- Carries a pivot pin of an oven's door in front of the cabinet. One plate lies on the cabinet's top, one under its floor.
- Datum: pivot axis (x right, y back). The cabinet's front is at y = 40.
- M5 screws into the cabinet at (0, 62), (0, 82), (−18, 82).
- Pin: 6.9 mm spigot at (0, 0). It points up from the lower plate and down from the upper one.
- Load on the lower plate: the 15 kg door, 147 N down, and 147 × 318 / 711 = 66 N sideways.
- A plastic cover hides the upper plate and its 2.75 mm screw heads. Inside it is 8.4 mm high, with corners (11, −10), (11, 91), (−27, 91), (−27, 30), (−11, −10). It has a 6.8 mm peg at (−17, 46) and a 14.1 mm snap ring at (−5, 22), whose 14.5 mm bead catches 2 mm above the cabinet.
- 3,000 a year.

The door hangs 62 mm in front of the nearest screw, so the lower plate is a cantilever. I use 5 mm S235 steel. At that screw the plate is 36 mm wide less a 5.5 mm hole, and bends at 6 × 147 × 62 / (30.5 × 5²) = 72 MPa. In 3 mm it would be 199 MPa, close to the steel's 235. Much more than 5 mm would not fit, since plate and screw heads already take 7.75 of the cover's 8.4 mm.

The outline follows the cover's, 1 mm inside it, and narrows toward the pin. The cover's peg goes into a 7 mm hole. Its ring presses into a 14 mm hole, countersunk to 18 mm on the underside, where the bead snaps in.

The pin's 7 mm hole is plain, so the pin can be welded in from either face, and one plate serves top and bottom. It is laser cut, drilled, tumbled to take off the burrs, and zinc plated after the pin is welded in.

The model, in build123d:

```python
"""Hinge plate."""

from build123d import *

HINGE_T = 5
HINGE_OUTLINE = [(13, -12), (13, 93), (-29, 93), (-29, 30), (-12, -12)]  # of the cover, about the pivot
HINGE_HOLES = [(0, 62), (0, 82), (-18, 82)]
HINGE_PEG = (-17, 46)
HINGE_SNAP = (-5, 22)
RIGHT, LEFT, BACK, FRONT, UP, DOWN = (Vector(v) for v in [(1, 0, 0), (-1, 0, 0), (0, 1, 0), (0, -1, 0), (0, 0, 1), (0, 0, -1)])
CUT = Mode.SUBTRACT


def at(way, x, y, z):
    """An upright place whose z axis points that way."""
    return Plane((x, y, z), x_dir=RIGHT if way.Z else UP.cross(way), z_dir=way).location


def holes(places, d, reach=4):
    with Locations(*places):
        Cylinder(d / 2, 2 * reach, mode=CUT)


def hinge_outline(inset, radius):
    with BuildSketch() as outline:
        Polygon(*HINGE_OUTLINE, align=None)
        if inset:
            offset(amount=-inset, kind=Kind.INTERSECTION)
        fillet(outline.vertices(), radius)
    return outline.sketch


with BuildPart() as plate:
    extrude(hinge_outline(3, 3), HINGE_T)
    holes(HINGE_HOLES, 5.5, HINGE_T)
    holes([(0, 0), HINGE_PEG], 7, HINGE_T)
    with Locations(at(DOWN, *HINGE_SNAP, 0)):
        CounterSinkHole(7, 9, counter_sink_angle=90)

result = plate.part
```
